This part closes the front of a gauge's aluminium sleeve and carries the steel measuring cell. From the sleeve's front edge and the cell's axis, the sleeve's seat is 29.5 x 18.5 mm for 6.5 mm, then 29.3 x 18.3 mm to a ledge at 10 mm. It reaches 8.3 mm up and 10.2 mm down, with round lobes centred 11.75 mm out and 2.5 mm up. The cell has a 17.5 mm collar with flats 7 mm from the axis above, below and on the right, its shoulder 3 mm in; behind that comes an M12 thread, and a 15 mm ring nut bears at 10 mm. The cell's 30 mm flange stands in front of the sleeve, its back 11 mm from the sleeve's edge in line with the screw. An M1.6 x 5 screw with a 3 mm head goes from the front into a tapped bead 11.5 mm left and 1 mm up, starting at 10 mm. A hand pushes the sleeve sideways with 100 N, 45 mm back, and twists it with 3 Nm. Indoors, 5 to 60 °C, bakeout 80 °C; 20,000 a year.

The push tries to rock the sleeve on a seat only 10 mm long, so the fit must be free of play without a tight fit all round. Glass-filled PA6 is stiff enough, and moulding gives pocket, well and ribs in one shot.

- **Fit:** the skirt has 0.1 mm of clearance at both ends. Eight lands, 4 mm wide, touch instead: three on the crown, three on the belly and one in each lobe. They are 0.04 mm tight at the face, up to 0.07 mm at the seat's inner step, and ramped at the rear for entry.
- **Cell:** a 3 mm pocket follows the collar and its flats with 0.1 mm of play, so twist goes into flats. The nut clamps the 7 mm of hub behind it.
- **Screw:** a well 3.6 mm across and 8.5 mm deep leaves a 1.5 mm floor under the head, so 3.5 mm of thread engages.
- **Moulding:** the rear is cored to walls of about 1.2 mm, with draft. The cores stop 1.5 mm short of the face on the right, and 1.5 mm short of the pocket's floor elsewhere. Up to 4 mm of solid plastic stays between pocket, well and belly; it can sink, so the lands there must be measured on the first shots and the mould corrected. Over the pocket's upper corners the wall is only 0.6 mm; the sleeve, 0.1 mm away, backs it. Three webs tie the hub to lands on the skirt.

CAD program (CadQuery, mm):

```python
"""Base."""

import cadquery as cq
from math import atan2, degrees, radians, tan

DRAFT = 0.6
PLAY = 0.1  # a side, round moulded pieces
EDGE = 0.3
COLLAR_D = 17.5
COLLAR_FLAT = 7
COLLAR_END = 18
THREAD_D = 12
WIDTH, CROWN, BELLY = 31.5, 9.3, -11.2
LOBE_R, LOBE_Z = 4, 2.5
LOBE = cq.Vector(WIDTH / 2 - LOBE_R, LOBE_Z)
SLEEVE_Y = 15
SEAT_WALL = 1
STEP_WALL = 1.1
SCREW_AT = (-11.5, 1)
BASE_L, BASE_WALL, BASE_FACE = 10, 1.2, 1.5
HUB_BORE, BRIDGE_W = THREAD_D + 2 * PLAY, 8
LAND_X, LAND_W, LAND_RAMP, LAND_TIGHT = 10, 4, 1, 0.04  # eight ramped lands press in both steps of the seat
POCKET_DEPTH = COLLAR_END - SLEEVE_Y
SCREW_WELL = 3.6
WELL_DEPTH, SCREW_HOLE = 8.5, 2  # so deep that a hex key fits behind the flange


def station(y):
    """The plane across the axis at y; it looks toward the flange."""
    return cq.Workplane("XZ", origin=(0, y, 0))


def arc_of(z):
    """Centre and radius of the arc through the crown or the belly that touches both lobes."""
    rise = abs(z - LOBE_Z)
    radius = (LOBE.x**2 + rise**2 - LOBE_R**2) / (2 * (rise - LOBE_R))
    return cq.Vector(0, z - radius if z > 0 else z + radius), radius


def on_arc(z, inset, x=None):
    """A point of that arc, set in from the skin: at x, or where it meets the right lobe."""
    centre, radius = arc_of(z)
    if x is None:
        return centre + (LOBE - centre).normalized() * (radius - inset)
    return centre + cq.Vector(x, ((radius - inset) ** 2 - x**2) ** 0.5 * z / abs(z))


def oval(inset=0):
    """The housing's section, set in from its skin."""
    a, b = on_arc(CROWN, inset), on_arc(BELLY, inset)
    outline = (
        cq.Workplane()
        .moveTo(a.x, a.y)
        .threePointArc((0, CROWN - inset), (-a.x, a.y))
        .threePointArc((inset - WIDTH / 2, LOBE_Z), (-b.x, b.y))
        .threePointArc((0, BELLY + inset), (b.x, b.y))
        .threePointArc((WIDTH / 2 - inset, LOBE_Z), (a.x, a.y))
        .close()
    )
    return cq.Sketch().face(outline.val())


def oval_taper(sections, ruled=False):
    """A loft through ovals, each given by its y and inset."""
    ovals = [oval(inset).moved(cq.Location((0, 0, -y))) for y, inset in sections]
    return station(0).placeSketch(*ovals).loft(ruled=ruled)


def collar(grow=0):
    """Round on the screw's side, with three flats."""
    flat = COLLAR_FLAT + grow
    return (
        cq.Sketch()
        .circle(COLLAR_D / 2 + grow)
        .push([(flat - COLLAR_D, 0)])
        .rect(2 * COLLAR_D, 2 * flat, mode="i")
        .reset()
    )


def base_coring(wall):
    """What is hollow between the base's skirt, its hub and the screw well."""
    return (
        oval(STEP_WALL + PLAY + wall)
        .circle(HUB_BORE / 2 + wall, mode="s")
        .push([(0, CROWN / 2)])
        .rect(BRIDGE_W + 2 * wall, CROWN, mode="s")
        .push([SCREW_AT])
        .circle(SCREW_WELL / 2 + wall, mode="s")
        .push([(SCREW_AT[0] + EDGE + wall - WIDTH / 2, 0)])
        .rect(WIDTH, 2 * WIDTH, mode="s")
        .reset()
        .clean()
        .vertices()
        .fillet(EDGE)
        .reset()
    )


depth = BASE_L - BASE_FACE
cores = (
    station(BASE_L)
    .placeSketch(
        base_coring(BASE_WALL),
        base_coring(BASE_WALL + depth * tan(radians(2 * DRAFT))).moved(cq.Location((0, 0, depth))),
    )
    .loft()
    .faces("<Y")
    .edges()
    .fillet(2 * PLAY)
)
cores = cores.cut(  # the collar's pocket keeps its floor and wall
    station(POCKET_DEPTH + BASE_FACE)
    .center(COLLAR_FLAT + BASE_FACE - WIDTH / 2, 0)
    .rect(WIDTH, WIDTH)
    .extrude(POCKET_DEPTH + BASE_FACE, taper=-2 * DRAFT)
)
webs = [cq.Vector(0, BELLY), on_arc(BELLY, SEAT_WALL, LAND_X), on_arc(CROWN, SEAT_WALL, LAND_X)]
for end in webs:  # webs from the hub to the lands that stand on the skirt
    cores = cores.cut(
        station(BASE_L)
        .center(end.x * 0.75, end.y * 0.75)
        .slot2D(end.Length / 2 + BASE_WALL, BASE_WALL, degrees(atan2(end.y, end.x)))
        .extrude(depth, taper=-DRAFT)
    )

lands = oval_taper(
    (
        (0, SEAT_WALL - LAND_TIGHT),
        (BASE_L - LAND_RAMP, STEP_WALL - LAND_TIGHT),
        (BASE_L, STEP_WALL + EDGE - LAND_TIGHT),
    ),
    ruled=True,
).intersect(
    station(BASE_L)
    .rarray(LAND_X, 1, 3, 1)
    .rect(LAND_W, WIDTH)
    .pushPoints([(-WIDTH / 2, LOBE_Z), (WIDTH / 2, LOBE_Z)])  # these keep the sleeve's lobes from drawing in
    .rect(LOBE_R + SEAT_WALL, LAND_W)
    .extrude(BASE_L, taper=-2 * DRAFT)
)

base = (
    oval_taper(((0, SEAT_WALL + PLAY), (BASE_L, STEP_WALL + PLAY)))
    .union(lands)
    .cut(cores)
    .cut(station(0).placeSketch(collar(PLAY)).extrude(-POCKET_DEPTH, taper=DRAFT))
    .cut(station(POCKET_DEPTH).circle(HUB_BORE / 2).extrude(POCKET_DEPTH - BASE_L, taper=-DRAFT))
    .cut(station(0).center(*SCREW_AT).circle(SCREW_WELL / 2).extrude(-WELL_DEPTH, taper=DRAFT))
    .cut(station(0).center(*SCREW_AT).circle(SCREW_HOLE / 2).extrude(-BASE_L))
)

result = base
```
